Wanted: the hollow shaft on which a robot's forearm rolls ±200°. Motor wires run through it in a plastic liner, 46 mm inside and 49 mm outside, between two push-in end bushes for a 50 mm bore.

Datum: x along the shaft from the elbow axis.

- Rear oil seal: 60 mm lip at x = 13 to 21.
- Ring gear: bore 65 mm, x = 60 to 82, keyway for a 6 × 6 × 20 key; 140 Nm peak. A circlip holds it from behind.
- Taper roller bearings, 70 mm bore, at x = 108 to 128 and 262 to 282. An M70 × 2 nut, 19 mm wide, preloads them from the rear.
- Front oil seal: 100 mm lip, x = 282 to 295.
- Forearm: face at x = 316 in a 132 mm register, eight M8 threads on a 114 mm circle from 0°, an 8 mm dowel at radius 56 mm, 22.5°. Screws go in from behind.

Bending at the front bearing: up to 1,300 Nm. 400 a year.

Everything slides on from the rear, so the diameters step down from the flange: 100, 70, 65 and 60 mm. I turn it from hollow bar in 42CrMo4 and grind the gear seat, bearing seats and seal lands.

The bore takes 50 mm, which leaves 10 mm of wall under the bearings. At the front bearing, 1,300 Nm on a section modulus of 24.9 cm³ gives 52 MPa.

The front bearing is pressed on, 0.05 mm tight, against the 100 mm shoulder. The rear seat is 69.98 mm, so the nut can slide that ring up to its preload.

The gear seat and the front bearing seat end at shoulders, at x = 82 and 282. A wheel can't grind a square corner there, and the second lies where the shaft bends most. So the bearing's corner has a 0.6 mm radius, which clears the ring's own 1 mm corner, and the gear's corner a relief 2 mm wide and 0.3 mm deep.

The key carries 140 / 0.0325 = 4.3 kN. Over 14 mm of straight flank, 3.5 mm deep, that is 88 MPa. Under the key seat 4 mm of wall remains.

The flange is 132 mm across and 11 mm thick. Its screw heads sit behind it, just outside the 100 mm land, so the screws go in before the shaft enters its bearings.

The part in CadQuery (millimetres):

```python
"""The forearm's hollow shaft. The brief's x is z here; angles count from +X, where the key seat lies."""

import math
import cadquery as cq


def polar(radius, angle):
    return radius * math.cos(math.radians(angle)), radius * math.sin(math.radians(angle))


FINE_PLAY = 0.02
WIDE_PLAY = 0.08
TAPER_TIGHT = 0.05
LEAD = 0.5  # lead-in chamfer
RING_KEY_WIDTH, RING_KEY_LENGTH, RING_KEY_SEAT = 6, 20, 3.5  # DIN 6885 A
TUBE_SEAL_BORE = 60
COLLAR_X = 295
J4_BEARING_BORE, J4_BEARING_WIDTH = 70, 20  # the cone passes the seal; 32914
J4_NUT_BORE, J4_NUT_WIDTH = 70, 19  # GUK14
J4_SEAL_BORE = 100
J4_BEARINGS_X = (108, 262)
RING_X = 60
RING_HUB = 22
RING_SEAT = 65
RING_CLIP_BORE, RING_CLIP_WIDTH = 62, 2.5
PASSAGE = 50
SPINDLE_FLANGE_D, SPINDLE_FLANGE_X, SPINDLE_END = 132, COLLAR_X + 10, COLLAR_X + 21
SPINDLE_SCREWS, SPINDLE_SCREWS_D = 8, 114  # driven from behind the flange on the bench
SPINDLE_SCREW_CLEARANCE = 9  # M8, ISO 273 medium
SPINDLE_PIN_AT = polar(56, 22.5)
SPINDLE_PIN_D = 8
SPINDLE_PIN_OUT = 6
CONE_SEAT = J4_BEARING_BORE + TAPER_TIGHT
CONE_CORNER = 0.6  # radius where the front bearing's seat meets its shoulder; the ring's own corner is 1
SPINDLE_THREAD_X = (J4_BEARINGS_X[0] - J4_NUT_WIDTH - 1, J4_BEARINGS_X[0] + 2)
SPINDLE_START, SPINDLE_SHOULDER = 9, J4_BEARINGS_X[1] + J4_BEARING_WIDTH
SLIDING_SEAT = J4_BEARING_BORE - 0.02  # the nut slides the rear cone up to its preload
SPINDLE = [
    (PASSAGE, SPINDLE_START, 2),
    (TUBE_SEAL_BORE, SPINDLE_START, 1),
    (TUBE_SEAL_BORE, RING_X - 8),
    (RING_SEAT - 0.8, RING_X - 8, 0.3),
    (RING_SEAT - 0.8, RING_X - 2),
    (RING_SEAT - FINE_PLAY, RING_X - 1),
    (RING_SEAT - FINE_PLAY, RING_X + RING_HUB),
    (J4_NUT_BORE - 2.6, RING_X + RING_HUB),
    (J4_NUT_BORE - 2.6, SPINDLE_THREAD_X[0] - 1.3),
    (J4_NUT_BORE, SPINDLE_THREAD_X[0]),
    (J4_NUT_BORE, SPINDLE_THREAD_X[1]),
    (SLIDING_SEAT, SPINDLE_THREAD_X[1] + 1),
    (SLIDING_SEAT, J4_BEARINGS_X[1] - 2),
    (CONE_SEAT, J4_BEARINGS_X[1]),
    (CONE_SEAT, SPINDLE_SHOULDER),
    (J4_SEAL_BORE, SPINDLE_SHOULDER, 2),
    (J4_SEAL_BORE, SPINDLE_FLANGE_X),
    (SPINDLE_FLANGE_D - WIDE_PLAY, SPINDLE_FLANGE_X, LEAD),
    (SPINDLE_FLANGE_D - WIDE_PLAY, SPINDLE_END, LEAD),
    (PASSAGE, SPINDLE_END, 2),
]
SPINDLE_GROOVE = (RING_CLIP_BORE, RING_X - RING_CLIP_WIDTH - 0.05, RING_X + 0.05)
SPINDLE_RELIEF = (RING_SEAT - FINE_PLAY - 0.6, RING_X + RING_HUB - 2, RING_X + RING_HUB)  # where the wheel runs out at the end of the gear seat


def chamfered(profile):
    """Corners (diameter, z) of a turned profile; a third figure is a chamfer at that corner."""
    points = []
    for before, here, after in zip(profile[-1:] + profile[:-1], profile, profile[1:] + profile[:1]):
        if len(here) == 2:
            points.append(here)
            continue
        for other in (before, after):
            share = here[2] / math.hypot((other[0] - here[0]) / 2, other[1] - here[1])
            points.append((here[0] + (other[0] - here[0]) * share, here[1] + (other[1] - here[1]) * share))
    return points


def turned(profile):
    """A chamfered profile of (diameter, level), revolved."""
    points = [(d / 2, z) for d, z in chamfered(profile)]
    return cq.Workplane("XZ").polyline(points).close().revolve(360, (0, 0, 0), (0, 1, 0))


def groove(d, start, end):
    return cq.Workplane("XY", origin=(0, 0, start)).circle(d / 2 + 4).circle(d / 2).extrude(end - start)


spindle = (
    turned(SPINDLE)
    .edges("%CIRCLE")
    .filter(lambda e: abs(e.Center().z - SPINDLE_SHOULDER) < 0.01 and e.radius() < CONE_SEAT / 2 + 0.1)  # the smaller circle is the seat's corner
    .fillet(CONE_CORNER)
    .cut(groove(*SPINDLE_GROOVE))
    .cut(groove(*SPINDLE_RELIEF))
)

# forearm screws
screw_holes = (
    cq.Workplane("XY", origin=(0, 0, SPINDLE_FLANGE_X))
    .polarArray(SPINDLE_SCREWS_D / 2, 0, 360, SPINDLE_SCREWS)
    .circle(SPINDLE_SCREW_CLEARANCE / 2)
    .extrude(SPINDLE_END - SPINDLE_FLANGE_X)
)

# forearm dowel: reamed, with the drill's point below
pin_depth = SPINDLE_PIN_OUT + 0.5
pin_drill = SPINDLE_PIN_D - 0.2
dowel_hole = turned([
    (0, 0),
    (SPINDLE_PIN_D, 0),
    (SPINDLE_PIN_D, -pin_depth),
    (pin_drill, -pin_depth),
    (pin_drill, -pin_depth - 1.5),
    (0, -pin_depth - 1.5 - pin_drill / 2 * math.tan(math.radians(20))),
]).translate((*SPINDLE_PIN_AT, SPINDLE_END))

# key seat
key_seat = (
    cq.Workplane("YZ", origin=(RING_SEAT / 2 - RING_KEY_SEAT, 0, RING_X + RING_HUB / 2))
    .slot2D(RING_KEY_LENGTH, RING_KEY_WIDTH, 90)
    .extrude(RING_KEY_SEAT + 1)
)

result = spindle.cut(screw_holes).cut(dowel_hole).cut(key_seat)
```
